Three motor leads run along the top of each quadcopter arm, under the propeller, and need to be held down and guarded there.

- Leads: 2.2 mm in diameter, side by side, 2.35 mm apart. They already carry a plug 12 mm wide at their end when the guard goes on.
- The arm's top is flat and at least 11.5 mm wide over the guarded stretch, which begins about 40 mm from the motor's axis and is 45 mm long.
- Stay below 10 mm in height, because blades pass above.
- No holes may be made in the arm, and the guard must come off again for repairs.
- 12,000 a year, so pennies each.

The plug is the difficulty: a closed tube can't pass over it. I use a duct with a slit 2.4 mm wide along its floor, through which the 2.2 mm leads go in one by one.

Side by side the leads take 6.9 mm. The duct is 9.2 mm wide and 4.2 mm high with 0.8 mm walls, which leaves 7.6 x 2.6 mm inside. It fits on the arm's flat top and stays far below the blades. The floor on each side of the slit is 3.4 mm wide, enough for a strip of double-sided tape, so the arm needs no holes and the cover peels off.

The section is the same all along, so the cover is sawn in 45 mm lengths from extruded polycarbonate, which is tough enough for knocks. One cut per piece keeps it cheap. The top edges are bevelled, and a fine groove runs along each side.

The model, in CadQuery:

```python
"""Wire cover."""

import cadquery as cq

COVER_L = 45
COVER_W = 9.2
COVER_H = 4.2
COVER_WALL = 0.8
COVER_BEVEL = 1
COVER_SEAM_Z, COVER_SEAM = 1.5, 0.25
COVER_SLIT = 2.4                    # along its floor, so that it goes over leads that have their plug


def cover_section():
    def side(inset):
        half, top, bevel = COVER_W / 2 - inset, COVER_H - inset, COVER_BEVEL - inset * 0.9
        return [(COVER_SLIT / 2, inset), (half, inset), (half, top - bevel), (half - bevel, top)]

    outer = side(0)
    outer[2:2] = [(COVER_W / 2, COVER_SEAM_Z - COVER_SEAM), (COVER_W / 2 - COVER_SEAM, COVER_SEAM_Z), (COVER_W / 2, COVER_SEAM_Z + COVER_SEAM)]
    right = outer[::-1] + side(COVER_WALL)
    return right + [(-y, z) for y, z in reversed(right)]


cover = cq.Workplane("YZ").polyline(cover_section()).close().extrude(COVER_L)

result = cover
```
